- Stiffens a folded stacker fork from inside and ties it to the carriage plate. Each fork has two.
- Datum: the carriage plate's face, at the lower edge of the fork's side flange.
- The fork's 6 mm flange stands on one side. Its top plate has its underside at 54 mm, joined to the flange by a bend of 8 mm inside radius.
- On the other side a support leg passes, 24 mm from the flange. From 576 mm onward the leg is wider and leaves only 17 mm.
- The carriage plate is cut out for the leg from 20 mm off the flange, and its lower edge is level with the flange's.
- A 3.5 mm sensor lead must pass along the bend at the heel, in a 4.4 mm sleeve. From 80 mm onward it runs in an 8 mm tube in the same bend, whose underside is at 44 mm.
- A fork with its two bars carries 6.3 kN m at the carriage plate, repeated 200,000 times. The moment falls toward the tip.
- Production: 600 a year.

Repeated bending peaks at the carriage plate, so the steel belongs there. The bar is laser-cut from 20 mm S355, which leaves 4 mm to the leg. It ends at 565 mm, ahead of the leg's wider part.

Over most of its length it is 44 mm high and stays below the fork's bend. Over the first 40 mm it rises to 54 mm and meets the top plate, so the pull at the top has a straight way into the carriage plate. Fork and bars together have about 52,000 mm³ there: 6.3 × 10⁶/52,000 = 121 MPa in tension.

The top edge is milled with a 30° bevel from both faces, leaving a 2 mm land at the heel. The bevel toward the leg is filled with weld. The other clears the fork's bend and leaves room for the lead. The far end slopes up by 22 mm over its last 60 mm, so the stiffness fades out gradually.

The heel's end lies flush with the carriage plate's cut-out and lower edge, where no fillet fits, and 121 MPa repeated 200,000 times needs a weld through the full 20 mm. A square end would leave most of that unwelded. So this end has a 45° bevel from the leg's side, 19 mm deep, with a 1 mm land at the flange. Above 38 mm the top edge's bevel leads the bar's face away from the flange. There the cut gets shallower, down to 10 mm at the top, so that the 1 mm land follows that face. At 19 mm it would leave a gap of up to 8 mm, open to the lead's room. That makes left and right bars from the same blank, 300 of each a year.

The top edge's weld stops 19 mm short of the end until the fork stands against the carriage plate, or it would close the end's bevel at the top. Then the whole bevel is filled, flush with the cut-out.

The part in FreeCAD (millimetres):

```python
"""Left fork bar, looking toward the tip; the right one is its mirror image. z = 0 lies on the fork's flange.
Its heel ties the fork's top to the carriage plate. The top edge's bevel toward the leg is filled with weld, flush with the leg's way; the other clears the fork's bend and passes the lead.
The heel's end is bevelled from the leg's side and welded through"""

import math
import FreeCAD as App
import Part
from FreeCAD import Vector

FORK_DEPTH = 60
FORK_T = 6
FORK_BAR_LENGTH, FORK_BAR_HEIGHT = 565, 44  # stiffeners inside the flanges
BAR_HEEL_FLAT, BAR_HEEL_END, BAR_HEEL_LAND, BAR_BEVEL = 40, 70, 2, 30  # at its heel a bar rises to the fork's top, between two bevels
BAR_END_LAND = 1  # what the weld bevel at the heel's end leaves on the flange's side
HEAVY = 20


def tan(angle):
    return math.tan(math.radians(angle))


def slab(corners, direction):
    """Extrudes an outline through the corners (x, y, z)."""
    points = [Vector(*c) for c in corners]
    return Part.Face(Part.makePolygon(points + points[:1])).extrude(direction)


BAR_HEEL_HEIGHT, BAR_BEVEL_DEPTH = FORK_DEPTH - FORK_T, (HEAVY - BAR_HEEL_LAND) / 2
BAR_BEVEL_FOOT = BAR_HEEL_HEIGHT - BAR_BEVEL_DEPTH / tan(BAR_BEVEL)


def fork_bar_blank():
    return slab([(0, 0, 0), (FORK_BAR_LENGTH - 60, 0, 0), (FORK_BAR_LENGTH, FORK_BAR_HEIGHT - 22, 0), (FORK_BAR_LENGTH, FORK_BAR_HEIGHT, 0),
                 (BAR_HEEL_END, FORK_BAR_HEIGHT, 0), (BAR_HEEL_FLAT, BAR_HEEL_HEIGHT, 0), (0, BAR_HEEL_HEIGHT, 0)], Vector(0, 0, HEAVY))


bar = fork_bar_blank()
for face, land in ((0, BAR_BEVEL_DEPTH), (HEAVY, HEAVY - BAR_BEVEL_DEPTH)):
    bar = bar.cut(slab([(0, BAR_BEVEL_FOOT, face), (0, BAR_HEEL_HEIGHT, face), (0, BAR_HEEL_HEIGHT, land)], Vector(FORK_BAR_LENGTH, 0, 0)))

# The end's weld bevel; beside the top edge's bevel it leans with the bar's face, so that its land stays even
bevel = [(0, BAR_BEVEL_FOOT, BAR_END_LAND), (HEAVY - BAR_END_LAND, BAR_BEVEL_FOOT, HEAVY), (0, BAR_BEVEL_FOOT, HEAVY)]
bar = bar.cut(slab(bevel, Vector(0, -BAR_BEVEL_FOOT, 0)))
bar = bar.cut(slab(bevel, Vector(0, BAR_HEEL_HEIGHT - BAR_BEVEL_FOOT, BAR_BEVEL_DEPTH)))

result = bar.removeSplitter()
Part.show(result)
```
